Three posts hold a robot arm's turntable 40 mm above a 2 mm deck, equally spaced at 40.6 mm from the turning axis. An M3 screw enters each from below through the deck, and another from above through a 13 mm stack of bearing and clamping rings. A disc of 65 mm diameter turns just above their upper ends, inside their circle. The arm can tilt the turntable with 4.4 N m in any direction; it works indoors, and 120 posts a year are needed.

With three posts, the worst placed one carries 4.4 / (1.5 × 0.0406) = 72 N in push or pull. A 6 mm round bar with an M3 thread in its end still has 21 mm² of metal, so the stress is only about 3.4 MPa. What sets the diameter is the thread and a sound ring of face around it, 1 mm wide, for the deck and the rings to bear on. It also stays 5 mm outside the turning disc.

I saw the posts from bright 6061 bar, then face, drill and tap each end in the lathe. Facing matters more than the diameter, because three equal lengths keep the turntable level. The threads are 9 mm deep in 12 mm drillings, enough for a screw that enters 6 mm from below or 7 mm from above without bottoming. Both ends are alike, so a post cannot go in the wrong way up. Edges are broken by 0.3 mm.

CAD program (build123d, mm):

```python
"""Turntable post."""

import math
from build123d import *

M3_CORE = 2.5
POST_D = 6
POST_L = 40
POST_TAP_L = 9
POST_DRILL_L = 12
POST_EDGE = 0.3

point = M3_CORE / 2 / math.tan(math.radians(59))
end = [(0, POST_DRILL_L + point), (M3_CORE / 2, POST_DRILL_L), (M3_CORE / 2, POST_TAP_L), (1.5, POST_TAP_L), (1.5, 0.2), (1.7, 0), (POST_D / 2 - POST_EDGE, 0), (POST_D / 2, POST_EDGE)]
with BuildPart() as pillar:
    with BuildSketch(Plane.XZ):
        Polygon(*end, *[(r, POST_L - z) for r, z in reversed(end)], align=None)
    revolve(axis=Axis.Z)

result = pillar.part
```
